- Closes the motor end of a ball-screw axis and holds the screw's fixed bearings.
- Datum: the axis's mounting face, on its centre line. The screw runs 25 mm above it; nothing may go below this face.
- Bearings: two, 26 mm outside, 8 wide each, plus a 0.5 mm shim. A motor bracket with a 25.96 mm spigot, 2.5 long, nips their outer rings by 0.02 to 0.05, and the shim is chosen to fit for that; its four M4 screws sit 25 to each side of the screw and 10 above and below.
- Profile end, 100 mm wide: M4 threads at (±41, 4.6) and 3 mm dowel holes at (±25, 3). Its cover, 48 high, has M4 threads at (±41, 42.5).
- Two 8 mm polyurethane buffers with M3 studs meet the carriage at (±34, 25).
- A sensor splitter sits on the right side, M4, 20 up.
- Thrust: 537 N peak, either way.
- Volume: 200 a year.

The bearing seat must line up with rails that sit on another part, so location drives this block. I mill it from 6061 and bore the seat in the set-up that cuts the outline. Two 3 mm dowels, pressed 5 mm deep, put it in line with the profile. Their holes open on the other face, so I turn the block over, true it on the bore and ream them from there.

The thickness adds up from the stack: a 3 mm shoulder, 16 mm of bearings, the 0.5 mm shim and 2.5 mm for the spigot make 22. The shoulder is left by a 21.5 mm through-bore, so it bears on 168 mm² of ring, and 537 N gives 3.2 MPa. Thrust the other way goes into the bracket's screws.

The outline is 100 x 48 mm, flush with the profile's sides and the cover's top, with 4 mm chamfers. The four M4 screws are sunk 12.2 mm, so 20 mm screws do. The lower counterbores leave only 0.85 mm to the mounting face; that skin carries nothing.

The model, in build123d:

```python
"""X drive block.

x runs across from the centre line, y rises from the mounting face, and z runs along the screw: the profile's end is at 0, the motor's at -22.
"""

import math
from dataclasses import dataclass
from build123d import *

PITCH = {2: 0.4, 2.5: 0.45, 3: 0.5, 4: 0.7, 5: 0.8, 6: 1, 8: 1.25}
TAP_DRILL = {2: 1.6, 2.5: 2.05, 3: 2.5, 4: 3.3, 5: 4.2, 6: 5, 8: 6.8}
CLEARANCE = {2: 2.2, 2.5: 2.7, 3: 3.4, 4: 4.5, 5: 5.5, 6: 6.6, 8: 9}
COUNTERBORE = {3: 6, 4: 7.5, 5: 9.5, 6: 11}
SUNK_HEAD = 2.24  # ISO 10642: head over thread diameter
DRILL_POINT = 118
LEAD_IN = 0.5
REAM_STOCK, REAM_RUN_OUT, DOWEL_FIT = 0.2, 0.6, 0.02
UP = (0, 0, 1)
DOWN = (0, 0, -1)
RIGHT = (1, 0, 0)
BACK = (0, 1, 0)
FRONT = (0, -1, 0)


@dataclass(frozen=True)
class Holes:
    """Like holes, with their mouths `at` on a face that looks along `way`."""
    at: tuple
    way: tuple
    d: float
    depth: float
    through: bool = True
    screw: float = 0  # size of the screw that it takes
    thread: float = 0  # tapped depth
    pitch: float = 0
    recess: float = 0  # depth of the counterbore
    sunk: bool = False
    flat: bool = False  # a blind hole with a flat floor
    fit: bool = False  # reamed or bored, H7
    run_out: float = REAM_RUN_OUT  # of the drill, beyond a blind reamed hole


def tapped(size, at, way, engaged, flat=False, sunk=False):
    """Blind threads for a screw that enters by `engaged`."""
    thread = math.ceil((engaged + 1.5 * PITCH[size]) * 10) / 10
    return Holes(tuple(at), way, TAP_DRILL[size], round(thread + 1.5 * PITCH[size] + 0.1, 1), False, size, thread, PITCH[size], sunk=sunk, flat=flat)


def clear(size, at, way, depth, recess=0, sunk=False):
    return Holes(tuple(at), way, CLEARANCE[size], depth, True, size, recess=recess, sunk=sunk)


def reamed(d, at, way, depth, through=True, press=False, run_out=REAM_RUN_OUT):
    """Holes for ISO 2338 m6 dowels: a press fit or a slip fit."""
    return Holes(tuple(at), way, d - DOWEL_FIT if press else d + DOWEL_FIT, depth, through, fit=True, run_out=run_out)


def seat(d, at, way, depth):
    """A bored seat with a flat shoulder and a lead-in."""
    return Holes((at,), way, d, depth, False, flat=True, fit=True)


def point_of(d):
    return d / 2 / math.tan(math.radians(DRILL_POINT / 2))


def hole_form(h):
    """The room of one hole, from its mouth at the origin down."""
    r = h.d / 2
    if h.thread:
        mouth = [(SUNK_HEAD * h.screw / 2, 0), (h.screw / 2, (1 - SUNK_HEAD) * h.screw / 2)] if h.sunk else [(h.screw / 2, 0)]
        side = [*mouth, (h.screw / 2, -h.thread)] + ([] if h.through else [(r, -h.thread), (r, -h.depth)])
    elif h.recess:
        side = [(COUNTERBORE[h.screw] / 2, 0), (COUNTERBORE[h.screw] / 2, -h.recess), (r, -h.recess), (r, -h.depth)]
    elif h.sunk:
        side = [(SUNK_HEAD * h.screw / 2, 0), (r, r - SUNK_HEAD * h.screw / 2), (r, -h.depth)]
    elif h.fit and h.flat:
        side = [(r + LEAD_IN, 0), (r, -LEAD_IN), (r, -h.depth)]
    elif h.fit and not h.through:
        side = [(r, 0), (r, -h.depth), (r - REAM_STOCK / 2, -h.depth), (r - REAM_STOCK / 2, -h.depth - h.run_out)]
    else:
        side = [(r, 0), (r, -h.depth)]
    return turned([(0, 0), *side, (0, side[-1][1] - (0 if h.through or h.flat else point_of(2 * side[-1][0])))])


def drill(holes):
    """Cuts a table of holes into the part that is being built."""
    for h in holes.values():
        form = hole_form(h)
        with Locations(*[facing(p, h.way) for p in h.at]):
            add(form, mode=Mode.SUBTRACT)


def facing(point, way, x=None):
    return Plane(origin=point, z_dir=way, x_dir=x or (BACK if abs(way[0]) > 0.9 else RIGHT)).location


def outline(corners):
    """A closed sketch through (x, y) or (x, y, corner radius)."""
    with BuildSketch() as sketch:
        Polygon(*[c[:2] for c in corners], align=None)
        for x, y, radius in (c for c in corners if len(c) > 2):
            fillet(sketch.vertices().sort_by_distance((x, y, 0))[0], radius)
    return sketch.sketch


def turned(profile):
    """A solid of revolution about z, from (radius, z) corners."""
    with BuildPart() as part:
        revolve(Plane.XZ * outline(profile), Axis.Z)
    return part.part


def raised(corners, z0, z1, mode=Mode.ADD, plane=Plane.XY):
    extrude(plane.offset(z0) * outline(corners), amount=z1 - z0, dir=plane.z_dir, mode=mode)


def box(x0, x1, y0, y1, radius=0):
    return [(x, y, radius) if radius else (x, y) for x, y in ((x0, y0), (x1, y0), (x1, y1), (x0, y1))]


def both_sides(half):
    """The whole of an outline that is symmetric about x = 0."""
    return [*half, *[(-c[0], *c[1:]) for c in reversed(half)]]


def pairs(x, ys, z):
    return [(side * x, y, z) for y in ys for side in (1, -1)]


def polar(radius, angles, z, centre=(0, 0)):
    return [(centre[0] + radius * math.cos(math.radians(a)), centre[1] + radius * math.sin(math.radians(a)), z) for a in angles]


BASE_T = 20
BEAM_X = 145  # centre line of the stand
FOOT_T = 10
COLUMN_H = 164
BEAM_H = 60
PAD_T = 14
MODULE_PLATE_T = 12
FOOT_TOP = BASE_T + FOOT_T
BEAM_Z = FOOT_TOP + COLUMN_H + BEAM_H / 2
PAD_Z = BEAM_Z + BEAM_H / 2
STAND_TOP = PAD_Z + PAD_T + MODULE_PLATE_T
TOE_LEDGE = 4
WING_H, HUMP_H, WING_W = 50, 44, 8
DRIVE_BLOCK_T = 22
SHOULDER_T = 3  # behind the fixed bearings
SHORT_BUFFER = 12
LONG_BUFFER = 22
BUFFER_STUD = 5
BUFFER_POCKET = 11
END_DOWEL_D, END_DOWEL_L = 3, 10  # they put the screw's bearings in line with the rails
SENSOR_W = 8
SENSOR_SPACING = 42
TOP_SCREW_X = 12


@dataclass(frozen=True)
class Guide:
    """A miniature profile rail and its long block."""
    name: str
    rail_w: float
    rail_h: float
    pitch: float
    recess: float
    block_w: float
    block_h: float
    block_l: float
    under: float
    holes_x: float
    holes_z: float
    thread: float  # depth of the block's M3 holes
    grams_a_metre: float
    block_grams: float


MGN12 = Guide("MGN12", 12, 8, 25, 4.5, 27, 13, 45.4, 3, 20, 20, 3.5, 650, 54)
MGN9 = Guide("MGN9", 9, 6.5, 20, 3.5, 20, 10, 39.9, 2, 15, 16, 3, 380, 26)


@dataclass(frozen=True)
class BallScrew:
    d: float
    lead: float
    nut_d: float
    nut_l: float
    flange_d: float
    flange_h: float
    flange_t: float
    circle: float
    angle: float
    screw: float
    journal: float
    bearing: tuple  # angular contact pair: name, outside, width
    tail: float
    tail_bearing: tuple  # name, outside, width, inner ring, outer ring's bore
    clip: tuple  # DIN 6799: groove, outside
    shim: tuple  # DIN 988: bore, outside
    spacer_d: float
    lock_nut: tuple  # outside, across flats, length
    drive_d: float
    drive_end: float


JOURNAL_10 = dict(journal=10, bearing=("7000", 26, 8), tail=8, tail_bearing=("608", 22, 7, 12.5, 13.1), clip=(6, 12), shim=(19, 26), spacer_d=14, lock_nut=(19, 16, 8), drive_d=8, drive_end=41.5)
WIDE_FLAG = dict(flag_w=48, flag_shift=13)  # it covers the reference sensor until it meets the limit sensor


@dataclass(frozen=True)
class Module:
    name: str
    place: Location
    width: float
    length: float
    block_w: float
    block_h: float
    block_chamfer: float
    tail_t: float
    axis: float  # height of the screw
    ball: BallScrew
    guide: Guide
    rails: tuple
    rail_y: float
    port: float  # size of the screws that hold the end blocks
    ports: tuple  # (x, y) in the profile
    cover_ports: tuple
    port_grip: float
    end_dowel: tuple
    carriage_l: float
    carriage_z: float  # where its drive-side end stands
    blocks: tuple
    block_grip: float
    wing_x: float  # middle of the wing
    wing_from: float  # where the wings begin
    wing_screws: tuple
    wing_dowel: float
    drive_buffer: tuple
    tail_buffer: tuple
    buffers: tuple  # lengths at the drive and the tail end
    tail_sink: float  # depth of the tail buffers' pockets
    overtravel: float  # from a limit sensor to the buffers
    side: int  # the side that carries the sensors and the grease nipple
    sensor_y: float
    flag_y: float
    flag_z: float  # middle of its screws
    flag_w: float
    flag_shift: float  # of its middle, toward the drive end
    splitter_y: float
    lead_clips: tuple
    profile: list  # half sections from here on
    cover: list
    carriage: list

    @property
    def block_top(self):
        return self.rail_y + self.guide.block_h

    @property
    def travel(self):
        return self.buffers[0] - self.carriage_z, self.length - self.buffers[1] + self.tail_sink - self.carriage_l - self.carriage_z

    @property
    def rail_l(self):
        return self.length - 4

    @property
    def rail_holes(self):
        count = int((self.rail_l - 10) // self.guide.pitch) + 1
        return [self.length / 2 + (k - (count - 1) / 2) * self.guide.pitch for k in range(count)]

    @property
    def sensors(self):
        """Two limit sensors, and the reference sensor beside one of them."""
        reach = self.flag_w / 2 - self.overtravel
        low, high = (self.carriage_z + self.flag_z - self.flag_shift + t + way * reach for t, way in zip(self.travel, (-1, 1)))
        return low, low + SENSOR_SPACING if self.cover else high - SENSOR_SPACING, high

    @property
    def block_outline(self):
        w, h, c = self.block_w / 2, self.block_h, self.block_chamfer
        return both_sides([(w, 0), (w, h - c), (w - c, h)])

    @property
    def carriage_plan(self):
        outer, inner = self.wing_x + WING_W / 2, self.wing_x - WING_W / 2
        waist = [(inner, 0), (inner, self.wing_from, WING_W - 0.5), (outer, self.wing_from)] if self.wing_from else [(outer, 0)]
        return both_sides([*waist, (outer, self.carriage_l)])

    @property
    def flag_outline(self):
        return box(self.flag_shift - self.flag_w / 2, self.flag_shift + self.flag_w / 2, self.sensor_y - SENSOR_W / 2 - self.flag_y, 5, 1)

    def nut_screws(self, z):
        a = self.ball.angle
        return polar(self.ball.circle / 2, (a, 180 - a, 180 + a, -a), z, (0, self.axis))


X = Module("X", facing((BEAM_X, 578, STAND_TOP), FRONT, RIGHT), width=100, length=514, block_w=100, block_h=48, block_chamfer=4, tail_t=14, axis=25,
           ball=BallScrew(16, 10, 28, 47, 48, 40, 10, 38, 45, 4, **JOURNAL_10), guide=MGN12, rails=(-31, 31), rail_y=6,
           port=4, ports=((41, 4.6),), cover_ports=((41, 42.5),), port_grip=9.8, end_dowel=(25, 3),
           carriage_l=100, carriage_z=236, blocks=(25, 75), block_grip=13, wing_x=52.5, wing_from=0, wing_screws=(12, 56, 88), wing_dowel=24,
           drive_buffer=(34, 25), tail_buffer=(34, 25), buffers=(LONG_BUFFER, SHORT_BUFFER), tail_sink=0, overtravel=12,
           side=1, sensor_y=24, flag_y=44, flag_z=40, **WIDE_FLAG, splitter_y=20, lead_clips=(8, 120, 215, 310, 400),
           profile=[(50, 0), (50, TOE_LEDGE), (47, TOE_LEDGE), (47, 8.3), (50, 8.3), (50, 12), (49, 12), (49, 14), (50, 14), (50, 29), (45.5, 29), (45.5, 11), (45.2, 8.3), (37, 8.3), (37, 6), (23, 6), (20, 3.5)],
           cover=[(29, 48), (30, 47), (44.5, 47), (47.5, 44), (47.5, 38.5), (36.5, 38.5), (36.5, 43.5), (35, 45), (28.6, 45), (27.6, 46)],
           carriage=[(17, 7.5), (17, 19), (44.3, 19), (44.3, 30), (56.5, 30), (56.5, WING_H), (48.5, WING_H), (48.5, 37.5), (34, 37.5), (34, HUMP_H)])
Y = Module("Y", facing((106, 298, 379.5), RIGHT, UP), width=75, length=324, block_w=75, block_h=48, block_chamfer=2, tail_t=22, axis=28,
           ball=BallScrew(12, 10, 24, 38, 40, 30, 10, 32, 30, 4, **JOURNAL_10), guide=MGN9, rails=(-23.5, 23.5), rail_y=6,
           port=3, ports=((32.5, 4),), cover_ports=((31, 42.5),), port_grip=13, end_dowel=(25, 3),
           carriage_l=96, carriage_z=122, blocks=(22, 74), block_grip=9.5, wing_x=40, wing_from=65, wing_screws=(71, 91), wing_dowel=81,
           drive_buffer=(28.5, 24.5), tail_buffer=(28.5, 24.5), buffers=(LONG_BUFFER, SHORT_BUFFER), tail_sink=6, overtravel=10,
           side=1, sensor_y=12, flag_y=32, flag_z=81, **WIDE_FLAG, splitter_y=32, lead_clips=(40, 150, 210, 270),
           profile=[(37.5, 0), (37.5, 21), (35.5, 21), (35.5, 15), (34.2, 15), (34.2, 7.3), (28, 7.3), (28, 6), (12.5, 6), (12.5, 8)],
           cover=[(17, 48), (18, 47), (33.5, 47), (35, 45.5), (35, 31), (32.8, 31), (32.8, 37), (31.3, 38.5), (27, 38.5), (27, 44), (26, 45), (16.6, 45), (15.6, 46)],
           carriage=[(13, 12), (13, 16), (34.8, 16), (34.8, 22), (44, 22), (44, WING_H), (36, WING_H), (36, 30), (25.5, 30), (25.5, HUMP_H)])
Z_COVER_T = 2
ADAPTER_SCREWS = (25, 10)
CASE_SCREWS = (17, (27, 41))


def end_dowels(m, z, way, press):
    at = pairs(m.end_dowel[0], [m.end_dowel[1]], z)
    if press:
        return reamed(END_DOWEL_D, at, way, END_DOWEL_L / 2, through=False, press=True)
    return reamed(END_DOWEL_D, at, way, END_DOWEL_L / 2 + 1, through=False, run_out=0.1)


def block_holes(m, z, way, thickness, buffer, sink=0):
    """What the blocks at both ends of an axis share; z is the outer face. The two top holes hold a cover on another axis; here they are spare,
    and blanked with screws."""
    inward = (0, 0, -way[2])

    def screws(ports):
        return clear(m.port, [p for x, y in ports for p in pairs(x, [y], z)], way, thickness, recess=round(thickness - m.port_grip, 1))
    holes = {"profile": screws(m.ports),
             "dowels": end_dowels(m, 0, inward, press=True),
             "buffers": tapped(3, pairs(buffer[0], [buffer[1]], sink), inward, BUFFER_STUD),
             "top": tapped(3, pairs(TOP_SCREW_X, [m.block_h], z / 2), BACK, 6 if m.cover else 6 - Z_COVER_T, sunk=m is Y)}
    if sink:
        holes["pockets"] = Holes(tuple(pairs(buffer[0], [buffer[1]], 0)), inward, BUFFER_POCKET, sink, through=False, flat=True)
    return {**holes, "cover": screws(m.cover_ports)} if m.cover else holes


def drive_block_holes(m):
    outside = m.ball.bearing[1]
    return {**block_holes(m, -DRIVE_BLOCK_T, DOWN, DRIVE_BLOCK_T, m.drive_buffer),
            "way": Holes(((0, m.axis, -DRIVE_BLOCK_T),), DOWN, outside - 4.5, DRIVE_BLOCK_T),
            "bearings": seat(outside, (0, m.axis, -DRIVE_BLOCK_T), DOWN, DRIVE_BLOCK_T - SHOULDER_T),
            "splitter": tapped(4, [(m.side * m.block_w / 2, m.splitter_y, -DRIVE_BLOCK_T / 2)], (m.side, 0, 0), 7),
            "motor": tapped(4, pairs(ADAPTER_SCREWS[0], [m.axis - ADAPTER_SCREWS[1], m.axis + ADAPTER_SCREWS[1]], -DRIVE_BLOCK_T), DOWN, 6) if m.cover
            else tapped(3, pairs(*CASE_SCREWS, -DRIVE_BLOCK_T), DOWN, 6)}


m = X

with BuildPart() as block:
    raised(m.block_outline, -DRIVE_BLOCK_T, 0)
    drill(drive_block_holes(m))

result = block.part
```
